Inside a four-pole, 50 Hz hoist motor turns a magnetic core with an aluminium cage. This part is the core alone; the cage is cast into it afterwards.
- Stator: bore 92 mm, 110 mm long, 36 slots; air gap 0.35 to 0.55 mm
- Shaft: steel, 38.08 mm where the core sits, with a 44 mm shoulder at one end; the finished rotor is pressed on
- Cage: end rings 48 to 90 mm across lie on both end faces, and every bar must run into them; the molten metal must not escape at the outside
- Flux per pole: 4.4 mWb; the shaft may carry a part of it
- Torque: 20.5 N m, about 60 N m at starting; 1,400 rpm
- Torque must not pulse as the stator's slots pass
- 2,000 motors a year, one core in each

The core is stamped from 0.5 mm electrical steel, 220 sheets interlocked to 110 mm, the stator's length. Bore and outside are ground: 38 mm for the press fit, and 91.2 mm for a 0.4 mm air gap.

There are 28 closed, drop-shaped slots. Their taper leaves nearly parallel teeth of 4.8 mm, so no spot chokes the field early: 4.4 x 1.57 mWb / (7 x 4.8 x 110 mm²) = 1.9 T. A 1 mm bridge outside each slot keeps the molten aluminium in. The slots lie between 59 and 89.2 mm across, within the end rings.

From end to end the slots twist by 10°, one stator slot, so a bar never meets a slot mouth along its whole length at once. That evens out the torque.

The bore has no keyway. Even 5 MPa of contact pressure with a friction of 0.12 holds 0.12 x 5 x π x 38² x 110 / 2 = 150 N m.

The model, in CadQuery:

```python
"""Rotor stack."""

import math
import cadquery as cq

STACK = 110
STATOR_BORE = 92
AIR_GAP = 0.4
SLOTS = 36
ROTOR_BORE = 38
BARS = 28
SKEW = 360 / SLOTS
BAR_FOOT, BAR_HEAD = (30.5, 1), (42.3, 2.3)  # centre and radius at each end of the drop-shaped bars, which leave parallel teeth


def ring(bore, outer, start, end):
    return cq.Workplane("XY", origin=(0, 0, start)).circle(outer / 2).circle(bore / 2).extrude(end - start)


def rotor_bars():
    """The bars, which turn as they run along z; at half length the first lies on x."""
    (inner, small), (outer, large) = BAR_FOOT, BAR_HEAD
    wrap = math.radians(90) + math.asin((large - small) / (outer - inner))
    c, s = math.cos(wrap), math.sin(wrap)
    one = (
        cq.Workplane("XY")
        .transformed(rotate=(0, 0, -SKEW / 2))
        .moveTo(outer + large * c, -large * s)
        .threePointArc((outer + large, 0), (outer + large * c, large * s))
        .lineTo(inner + small * c, small * s)
        .threePointArc((inner - small, 0), (inner + small * c, -small * s))
        .close()
        .twistExtrude(STACK, SKEW)
        .val()
    )
    return cq.Workplane("XY").polarArray(0, 0, 360, BARS).eachpoint(lambda loc: one.moved(loc))


stock = 0

stack = ring(ROTOR_BORE - 2 * stock, STATOR_BORE - 2 * AIR_GAP + 2 * stock, 0, STACK).cut(rotor_bars())

result = stack
```
